A vehicle charges at a dock whose sprung pins press on two of these, side by side.

- Current 20 A at 48 V, many dockings a day, dusty air.
- Each pin is 6 mm across. It may land 3 mm to either side of the contact's middle, and 10 mm above or below it.
- The two contacts' middles are 21 mm apart, and they must stay well apart.
- The moulded holder has holes for M4 screws 19 mm above and below the middle.
- An M5 screw through the middle clamps a copper spacer, 10 mm across, against the back, and the spacer leads the current out behind.
- Nothing may stand proud where a pin slides.
- The holder's floor offers 60 mm of height.
- 3,000 a year.

Copper carries the current with little heat, and 8 µm of nickel keeps the face from tarnishing. The shape is a flat strip, laser cut, drilled and countersunk, so no forming tool is needed.

The width is 15 mm: a pin 3 mm aside reaches 6 mm from the middle, and the edge is at 7.5. Two strips 21 mm apart then keep 6 mm of air between them.

Up and down, a pin reaches 13 mm from the middle. The heads of the M4 screws begin at 14.5, so the pins never run on them. With metal beyond the screws, the strip becomes 54 mm long.

The M5 head does lie in the pins' path, so it is sunk flush. That takes about 3 mm of depth and sets the thickness at 4 mm. A pin at dead centre lands on this steel head, so the heat there is to be tested. Tumbling takes off the burrs before plating.

CAD program (CadQuery, mm):

```python
"""Charge contact, drawn lying on its back: x is up on the vehicle, z points to the dock's pins, and the origin is the middle of the back."""

import cadquery as cq

SIDES = (-1, 1)  # below, above
CONTACT_L = 54
CONTACT_W = 15
CONTACT_T = 4
CONTACT_SCREW = 19
CLEAR = {3: 3.4, 4: 4.5, 5: 5.5, 6: 6.6, 8: 9, 10: 11}


def countersunk(d):
    """Clearance hole and seat of an ISO 10642 screw: hole diameter, seat diameter and seat angle."""
    return CLEAR[d], 2 * 1.12 * d, 90


def plate(size, t, r=3):
    return cq.Workplane("XY").box(*size, t, centered=(True, True, False)).edges("|Z").fillet(r)


contact = (
    plate((CONTACT_L, CONTACT_W), CONTACT_T)
    .faces(">Z")
    .workplane(origin=(0, 0, CONTACT_T))
    .pushPoints([(s * CONTACT_SCREW, 0) for s in SIDES])
    .cskHole(*countersunk(4))
    .faces(">Z")
    .workplane(origin=(0, 0, CONTACT_T))
    .cskHole(*countersunk(5))
)

result = contact
```
